At the front of a crawler's track, a T10 belt 50 mm wide and 890 mm long turns back round this part, whose axis lies 305 mm from that of a 28-tooth drive pulley. The belt has a guide rib in its middle, 8 mm wide and 5 mm high. From the belt's middle, outward positive, two 6902 bearings (15 × 28 × 7) sit at −23 to −16 mm and 11 to 18 mm, a fixed disc 34 mm across fills 20 to 25 mm, and side plates stand at −26 and 25 mm. When the motor peaks, both runs together pull with 675 N; the track runs wet and gritty at up to 200 mm/s, every gram counts on a climbing machine, and a year's batch is 80.

Two straight runs of 305 mm leave 280 mm of belt for the pulleys, so this one also gets 28 teeth, at 87.26 mm diameter. HDPE runs wet without rust or grease. The blank is turned from rod, and the teeth are milled from both faces.

A groove 9 mm wide, down to 76 mm diameter, takes the rib and keeps the belt on. The pulley is 49 mm wide, which leaves 0.5 mm to the outer plate.

Solid, it would be heavy, so it is hollowed from outside down to a 2 mm floor. What remains is a rim, a 35 mm boss and five ribs, 3 mm thick, that lead the pull to both bearings. The outer one takes the larger share: 675 × 19.5/34 = 387 N. The seats are 27.91 mm for a press fit, with shoulders between them. The boss stops at 18.5 mm, clear of the fixed disc.

The part in build123d (millimetres):

```python
"""Idler pulley."""

import math
from build123d import *

def slab(sketch, z0, z1, on=Plane.XY, mode=Mode.ADD):
    extrude(on.offset(z0) * sketch, z1 - z0, dir=on.z_dir, mode=mode)


def pocket(sketch, z0, z1, on=Plane.XY):
    slab(sketch, z0, z1, on, Mode.SUBTRACT)


def turned(*outline, mode=Mode.ADD):
    """A body of revolution about z from (diameter, z) corners."""
    revolve(Plane.XZ * shape(*[(d / 2, z) for d, z in outline]), Axis.Z, mode=mode)


def shape(*outline):
    """A polygon whose corners are (x, y) or (x, y, radius)."""
    with BuildSketch(mode=Mode.PRIVATE) as s:
        Polygon(*[p[:2] for p in outline], align=None)
        for x, y, r in (p for p in outline if len(p) == 3):
            fillet(s.vertices().sort_by_distance((x, y, 0))[0], r)
    return s.sketch


TEETH = 28
PULLEY_D = 87.26
PULLEY_HALF, GROOVE_HALF, GROOVE_D, RIM_BORE = 24.5, 4.5, 76, 69
GAP_HALF, GAP_DEPTH, GAP_FLANK = 3.3, 3.1, 25
GAP_R = 2.1  # the cutter rounds the tooth gaps
PULLEY_RIM = [(PULLEY_D, -PULLEY_HALF), (PULLEY_D, -GROOVE_HALF), (GROOVE_D, -GROOVE_HALF), (GROOVE_D, GROOVE_HALF), (PULLEY_D, GROOVE_HALF), (PULLEY_D, PULLEY_HALF)]
MOUTH_D, MOUTH_Z = 73, 9  # clear of the guide groove the rim is thinner
IDLER_SEATS, IDLER_BOSS, IDLER_FLOOR, BOSS_TOP = (-16, 11), 35, -22.5, 18.5
IDLER_BORE = [  # seats for two 6902, whose outer rings stop on the shoulders between them
    (29, -PULLEY_HALF), (27.91, -24), (27.91, IDLER_SEATS[0]), (25, IDLER_SEATS[0]), (25, IDLER_SEATS[1]), (27.91, IDLER_SEATS[1]),
    (27.91, BOSS_TOP - 0.5), (29, BOSS_TOP), (MOUTH_D, BOSS_TOP), (MOUTH_D, PULLEY_HALF),
]


def tooth_gap():
    slope, root, top = math.tan(math.radians(GAP_FLANK)), PULLEY_D / 2 - GAP_DEPTH, PULLEY_D / 2 + 1
    return shape((root, GAP_DEPTH * slope - GAP_HALF, GAP_R), (top, -GAP_HALF - slope), (top, GAP_HALF + slope), (root, GAP_HALF - GAP_DEPTH * slope, GAP_R))


def tooth_gaps():
    with BuildSketch() as s:
        with PolarLocations(0, TEETH):
            add(tooth_gap())
    return s.sketch


IDLER_RIBS, RIB_T, RIB_R = 5, 3, 5.5  # they lead the belt's pull from the rim to both bearings


def idler_hollow(d):
    with BuildSketch() as s:
        Circle(d / 2)
        Circle(IDLER_BOSS / 2, mode=Mode.SUBTRACT)
    return s.sketch


def idler_bays():
    with BuildSketch() as s:
        add(idler_hollow(RIM_BORE))
        with PolarLocations(RIM_BORE / 2, IDLER_RIBS):
            Rectangle(RIM_BORE, RIB_T, mode=Mode.SUBTRACT)
        fillet(s.vertices(), RIB_R)
    return s.sketch


with BuildPart() as p:
    turned(*PULLEY_RIM, *reversed(IDLER_BORE))
    pocket(tooth_gaps(), -PULLEY_HALF, PULLEY_HALF)
    pocket(idler_hollow(MOUTH_D), MOUTH_Z, BOSS_TOP)
    pocket(idler_bays(), IDLER_FLOOR, MOUTH_Z)

result = p.part
```
